Between the steel stop of an air cylinder and the cap that it strikes we need a soft piece, 10,000 a year. The stop's face is the datum.

- The stop is 26 mm across. It has a 17 mm recess, 5 mm deep, with a groove 18.2 mm across from 2 to 4 mm deep, and a 12.5 mm bore behind.
- A 12 mm rod passes through with the stop and must not be gripped.
- The cap's nose is flat from 20.6 to 27 mm across. Inside that ring lies a rod wiper, sunk about 1 mm, which must not be hit.
- A blow brings about 1.2 J while 691 N of air still pushes. The force should stay near 2.6 kN.
- At the end of the full stroke the nose must stand 6 mm from the stop's face.
- It is fitted by hand, without glue, and must not fall off when the stop draws back.

To keep the force near 2.6 kN the piece has to give about 2 mm: 1.2 J plus 691 N x 2 mm equals half of 2,600 N x 2 mm. The gap at full stroke makes it 6 mm thick, so that is about a third of its thickness, which TPU can take. The stiffness is an estimate to be tested.

The front is flat wherever it meets the nose. From 20.6 mm to the rounded rim at 25 mm that is about 157 mm², or 17 MPa in a full blow. Inside it a flat-bottomed recess, 20.6 mm across and 2 mm deep, is taken out over the wiper.

The recess must span the whole wiper, not only its lip. Inside the nose's ring nothing holds the front back, so a full blow can carry it about 2 mm forward. With only a shallow cone over the wiper's lip, 16 mm across, it would hit the wiper's outer rim, 18 to 20 mm across and 1.5 mm down, by up to 0.5 mm. The recess's floor starts 2 mm back, so it ends about level with the nose, some 1 mm short of the wiper. The recess takes nothing from the face that meets the nose, but it lets the ring spread inward, which softens it; the stiffness test must cover that.

Behind, a 17 mm collar enters the stop's recess. Its 18 mm bead snaps into the groove with 0.2 mm of play past the ledge, so it needs no glue and can be replaced. The hole is 12.5 mm or more throughout, clear of the rod at rest; whether a hard blow squeezes it onto the rod is to be tested. Injection moulding forms the bead with two splits.

The part in FreeCAD (millimetres):

```python
"""Bumper."""

import math
import FreeCAD as App
import Part
from FreeCAD import Vector

EDGE = 0.5
SNAP_PLAY = 0.2  # how far a moulded bead passes its ledge
DRAFT = 1
SLEEVE_D = 26
SLEEVE_BORE = 12.5
BUMPER_L, BUMPER_ROUND = 6, 0.4
COLLAR_D, COLLAR_L = 17, 5
BEAD_D, BEAD_W, BEAD_AT = 18.2, 2, 2
RECESS_D, RECESS_L = 20.6, 2  # as wide as the nose's mouth, and as deep as a full blow squashes the bumper: it spares the wiper


def tan(degrees):
    return math.tan(math.radians(degrees))


def section(points):
    """Half section through (diameter, z) points, to be revolved about the Z axis."""
    corners = [Vector(d / 2, 0, z) for d, z in points]
    return Part.Face(Part.makePolygon(corners + corners[:1]))


lean, catch = BUMPER_L * tan(DRAFT), BEAD_AT + SNAP_PLAY
bumper = section([
    (SLEEVE_BORE, RECESS_L - BUMPER_L), (RECESS_D - 2 * RECESS_L * tan(DRAFT), RECESS_L - BUMPER_L),
    (RECESS_D, -BUMPER_L), (SLEEVE_D - 2 * lean, -BUMPER_L),
    (SLEEVE_D, 0), (COLLAR_D, 0), (COLLAR_D, catch), (BEAD_D - 0.2, catch), (BEAD_D - 0.2, catch + EDGE), (COLLAR_D - 0.2, BEAD_AT + BEAD_W),
    (COLLAR_D - 1, COLLAR_L - EDGE), (SLEEVE_BORE + 4 * lean, COLLAR_L - EDGE)]).revolve(Vector(0, 0, 0), Vector(0, 0, 1), 360)
bottom = [e for e in bumper.Edges if isinstance(e.Curve, Part.Circle) and abs(e.CenterOfMass.z + BUMPER_L) < 0.001]
bumper = bumper.makeFillet(BUMPER_ROUND, [max(bottom, key=lambda e: e.Curve.Radius)])

result = bumper
Part.show(result)
```
